Please design the left-hand support for a removable equipment tray in a robot's steel hull. Datum: hull centre at the tray's underside, x to the right, y rearward, z up.

The rail is fixed between the hull's front wall and bulkhead, whose inner faces are at y ±110.1. The tray is 226 mm wide and lies on top at z 0. Everything that the rail must hold is at x -98. M8 screws come from above at y -17, 70 and 95, and nobody can reach underneath there to hold anything. At y -70 a bridge blocks any key from above, so an M6 bolt with a 6 mm square neck is dropped in and tightened from below.

A driver case 168 mm wide and a battery strap 173.5 mm wide, both centred, must lift out past the rail. The tray carries a 5 kg box. Wet and muddy. 600 a year.

The rail has to be a ledge with captive threads that leaves the middle of the hull open. I make it an angle in 1.9 mm S355, laser-cut with one fold and welded to the hull at both ends. It is 219.8 mm long, which leaves 0.2 mm at each end to drop it in.

The flat leg runs from x -88 to -112. Its inner edge leaves 1.2 mm beside the battery strap and 4 mm beside the driver case. The 14 mm stiffening leg turns down on the outer side, out of their way.

Three 10.5 mm holes locate M8 weld nuts, so the screws tighten from above alone. The nuts' corners stay about 2 mm clear of the bend. At y -70 the hole is a 6.6 mm square, which holds the bolt's neck while the nut is driven from below.

CAD program (CadQuery, mm):

```python
"""Left rail. Here z counts from the ground: the tray's underside, z 0 in the brief, is at z 138."""

import cadquery as cq

SHEET = 1.9
BEND_R = SHEET
CLEAR = {3: 3.2, 4: 4.5, 5: 5.5, 6: 6.6, 8: 9, 12: 12.5}  # clearance holes by screw size
HULL_Y = 112
TRAY_Z = 138
SLOT_ROWS = 6
TRAY_SLOT_GRID = (128, 28)
TRAY_SCREW_GRID = (196, (SLOT_ROWS - 1) * TRAY_SLOT_GRID[1])
CLAMP_HOLE_GRID = (TRAY_SCREW_GRID[0], 4 * TRAY_SLOT_GRID[1])
CLAMP_Y = 39  # middle of a plate that clamps the load onto the tray: its four long bolts go into the rails' nuts at y -17 and 95
CLAMP_FIXINGS = [(i * CLAMP_HOLE_GRID[0] / 2, CLAMP_Y + j * CLAMP_HOLE_GRID[1] / 2) for i in (-1, 1) for j in (-1, 1)]
TRAY_SCREW_X, TRAY_SCREW_Y = (size / 2 for size in TRAY_SCREW_GRID)
RAIL_X, RAIL_H, RAIL_GAP = (88, 112), 14, 0.2  # angles under the tray, with the nuts for its screws and the long bolts
WELD_NUT = (10.5, 0.8, 14, 5.7)  # DIN 929 M8: pilot and its length, across flats, height


def make_right_rail():
    x, z = RAIL_X[1], TRAY_Z
    bend = BEND_R + SHEET  # outer radius
    return (
        cq.Workplane("XZ")
        .moveTo(RAIL_X[0], z)
        .lineTo(x - bend, z)
        .tangentArcPoint((x, z - bend), relative=False)
        .lineTo(x, z - RAIL_H)
        .lineTo(x - SHEET, z - RAIL_H)
        .lineTo(x - SHEET, z - bend)
        .tangentArcPoint((x - bend, z - SHEET), relative=False)
        .lineTo(RAIL_X[0], z - SHEET)
        .close()
        .extrude(HULL_Y - SHEET - RAIL_GAP, both=True)
        .copyWorkplane(cq.Workplane("XY", origin=(0, 0, TRAY_Z)))
        .pushPoints([(TRAY_SCREW_X, -TRAY_SCREW_Y)])
        .rect(CLEAR[6], CLEAR[6])
        .cutBlind(-SHEET)
        .pushPoints([(TRAY_SCREW_X, TRAY_SCREW_Y), *CLAMP_FIXINGS[2:]])
        .circle(WELD_NUT[0] / 2)
        .cutBlind(-SHEET)
    )


right = make_right_rail()
result = right.mirror("YZ")
```
